The hub carries the tyre of a small floor robot, and must let the wheel slip when a child pushes the robot by force. Two per robot, 40,000 a year.

Positions are from the wheel's middle plane, outboard positive.

- It turns on a steel shaft of 2.96 mm, which doesn't drive it at this place.
- A brass bush ends at -4.1 mm.
- The drive comes from a nylon star fixed on the shaft: 18 mm across, from +1.1 to +4.1 mm, with 12 notches 0.5 mm deep, 0.5 mm wide at the bottom, their flanks rising at 40 degrees.
- It must pass on 0.06 N m without slipping, and slip below 0.2 N m in both directions, many times.
- Tyre: soft, 8 mm wide, moulded bore 38.1 mm, with a groove 2 mm wide and 1 mm deep.
- Radial load 36 N.

The slip needs a spring, and the hub can be that spring itself if it is moulded in acetal, which bends often without tiring and runs dry on steel.

Two beams cross the rim on opposite sides of the star. Each is 1.1 mm thick, 3.8 mm wide and about 30 mm long, held at both ends: roughly 8.6 N/mm. A nose in its middle sits in a notch, pressed in by 0.15 mm. To climb out it lifts 0.65 mm, about 5.6 N. With 40 degree flanks and some friction, two noses give 2 x 5.6 x tan 51° x 9 mm = 0.12 N m, midway between drive and limit. Bending stress is near 27 MPa in the plain beam. Sharp corners where the beams meet the rim would raise it by half or more, to 40 MPa and above, which can crack acetal after many slips. So the corners on the axle's side, which are the stretched ones, have a radius of 0.5 mm. That is nearly half the beam's thickness, for which handbooks give a rise of about a fifth, to some 32 MPa.

Windows in the 2 mm web free the beams. The bore is 3.04 mm and runs from -3.9 to +1 mm, so bush and star hold the hub sideways. The 39 mm rim stretches the tyre by 0.9 mm, and a ridge fills its groove.

The model, in build123d:

```python
"""Wheel hub. It turns on the shaft only when the clutch slips. Two thin beams span the rim, and their noses are drawn NOSE_BITE into the star.
z = 0 is the wheel's middle plane."""

import math
from build123d import *

RIB_DRAFT = 0.6
WHEEL_W = 8.0
TRACK = 98.0
RIM_D = 39.0
RIDGE = (1.0, 2.0)
CHAMBER = (26.7, 41.5)
BUSH_BORE = 3.0
BUSH_L = 3.6
WEB_T = 2.0
STAR_D = 18.0
NOTCH_DEEP = 0.5
FLANK = 40.0
BEAM_R = 9.4
BEAM_T = 1.1
BEAM_W = 3.8
BEAM_ROOT_R = 0.5  # in the stretched corners, where the beams meet the rim
NOSE_TIP = 0.5
NOSE_BITE = 0.15
HUB_X = CHAMBER[1] + BUSH_L
JOURNAL_D = BUSH_BORE - 0.04
LEAD_IN = 0.3


def slab(xs, ys, zs, mode=Mode.ADD):
    """A plain block between the given bounds."""
    spans = (xs, ys, zs)
    add(Solid.make_box(*(abs(b - a) for a, b in spans), Plane(tuple(min(s) for s in spans))), mode=mode)


def rod(d, start, end, along=(0, 0, 1), mode=Mode.ADD):
    """A plain cylinder along z, or along x."""
    add(Solid.make_cylinder(d / 2, abs(end - start), Plane(Vector(along) * min(start, end), z_dir=along)), mode=mode)


CUT = Mode.SUBTRACT
KEEP = Mode.INTERSECT
HALF_TURN = [Rot(0, 0, 0), Rot(0, 0, 180)]


def about(middle, size):
    return (middle - size / 2, middle + size / 2)


def both(x, *rest):
    return [(x, *rest), (-x, *rest)]


def outline(points, radius=0.0, plane=Plane.XY):
    """A polygon with rounded corners, counter-clockwise."""
    turn = sum(a[0] * b[1] - a[1] * b[0] for a, b in zip(points, [*points[1:], points[0]]))
    with BuildSketch(plane) as shape:
        Polygon(*(points if turn > 0 else points[::-1]), align=None)
        if radius:
            fillet(shape.vertices(), radius)
    return shape.sketch


def turned(points):
    """The half section (r, z) of a round piece."""
    return outline(points, plane=Plane.XZ)


def clutch_tooth(tip, high):
    """A nose or a notch on +y, pointing at the axis from the radius `tip` outward."""
    foot = NOSE_TIP / 2 + high / math.tan(math.radians(FLANK))
    return [*both(NOSE_TIP / 2, tip), *both(foot, tip + high)[::-1]]


rim, side, (ridge, ridge_w), end, web = RIM_D / 2, WHEEL_W / 2, RIDGE, HUB_X - TRACK / 2, WEB_T / 2
bore, tip = JOURNAL_D / 2 + 0.04, STAR_D / 2 - NOTCH_DEEP - NOSE_BITE
half = [(rim - 1.6, web), (rim - 1.5, side), (rim - 0.4, side), (rim, side - 1.2), (rim, ridge_w / 2), (rim + ridge - 0.1, ridge_w / 2)]
with BuildPart(mode=Mode.PRIVATE) as window:
    slab(about(0, RIM_D), (tip - 1, BEAM_R + BEAM_T + 1.2), (-web, web))
    rod(RIM_D - 3.2, -web, web, mode=KEEP)
with BuildPart(mode=Mode.PRIVATE) as beam:
    nose = clutch_tooth(tip, BEAM_R - tip)
    # from its rounded root, each end runs along the rim's inside and flatly into it
    root = math.sqrt((rim - 1.65)**2 - BEAM_R**2)
    toe_x, toe_y = root + 0.2 * BEAM_R, BEAM_R - 0.2 * root
    with BuildSketch() as flat:
        add(outline([nose[0], nose[3], (root, BEAM_R), (toe_x, toe_y), (rim, BEAM_R + BEAM_T),
                     (-rim, BEAM_R + BEAM_T), (-toe_x, toe_y), (-root, BEAM_R), nose[2], nose[1]]))
        fillet([v for v in flat.vertices() if abs(abs(v.X) - root) < 0.01], BEAM_ROOT_R)
    extrude(amount=BEAM_W, taper=RIB_DRAFT)
    rod(RIM_D - 2, 0, BEAM_W, mode=KEEP)
with BuildPart() as hub:
    revolve(turned([(bore, web), *half, (rim + ridge, 0), *((r, -z) for r, z in half[::-1]), (3.3, -web), (3.2, end), (bore + LEAD_IN, end), (bore, end + LEAD_IN)]), axis=Axis.Z)
    with Locations(*HALF_TURN):
        add(window.part, mode=CUT)
        add(beam.part)

result = hub.part
```
